At the left end of each 20 mm bore in a gripper housing, something must hold the liner that guides a 10 mm rod. That is the part wanted, 3,000 a year.

Datum is the housing's end face. The liner is a wrapped bush 10 x 12 x 12, pressed in. An M3 set screw comes through the housing wall 5.5 mm from the datum and has to stop the part moving either way. A bearing crosses the bore further in, so stay within 12.5 mm of the datum. The rod presses sideways with up to 160 N and slides 15 mm, 60 cycles a minute. There is no air pressure here, but the part must not rattle in its bore, and grease must not creep out around it. It goes in from the end by hand.

With 160 N sideways and no pressure, aluminium is enough. The bush is turned from 6061-T6 bar, bore and outside in one chucking so that the rod runs true to the housing. It is anodised black with the fits masked.

It is 12 mm long, the full length of the liner, and 19.97 mm outside, so it slides in by hand. That leaves play, which an 18 x 1 O-ring takes up. Its groove, 18.4 mm at the floor, squeezes the 1 mm cord by 20%, and the ring also keeps the grease in. It lies nearer the end face than the set screw.

The set screw enters a groove 3.2 mm wide and 17 mm at the floor, centred 5.5 mm from the end. Being a full ring, the groove needs no turning to line up. It leaves 2.5 mm of wall over the liner. Chamfers of 0.5 mm outside and 0.3 mm in the bore ease both fits.

The part in CadQuery (millimetres):

```python
"""Rod bush."""

import cadquery as cq

PLAY = 0.03  # running and slip fits, taken off the shaft
EDGE = 0.3
MOUTH = 0.5
BODY_L = 85
BORE = 20
SET_X = -37
LINER_OD = 12
BUSH_L = 12
SET_GROOVE = (BODY_L / 2 + SET_X - 1.6, 3.2, 17)
BUSH_RING_GROOVE = (1.3, 1.5, 18.4)


def ring(inside, outside, height, start=0):
    return (
        cq.Workplane("XY", origin=(0, 0, start))
        .circle(outside / 2)
        .circle(inside / 2)
        .extrude(height)
    )


def groove(sizes, mouth):
    """The ring to cut for a groove, from the diameter mouth to its floor."""
    start, width, floor = sizes
    return ring(floor, mouth, width, start)


bush = (
    ring(LINER_OD, BORE - PLAY, BUSH_L)
    .edges("%CIRCLE")
    .edges(cq.selectors.RadiusNthSelector(0))
    .chamfer(EDGE)
    .edges("%CIRCLE")
    .edges(cq.selectors.RadiusNthSelector(-1))
    .chamfer(MOUTH)
    .cut(groove(SET_GROOVE, BORE))
    .cut(groove(BUSH_RING_GROOVE, BORE))
)

result = bush
```
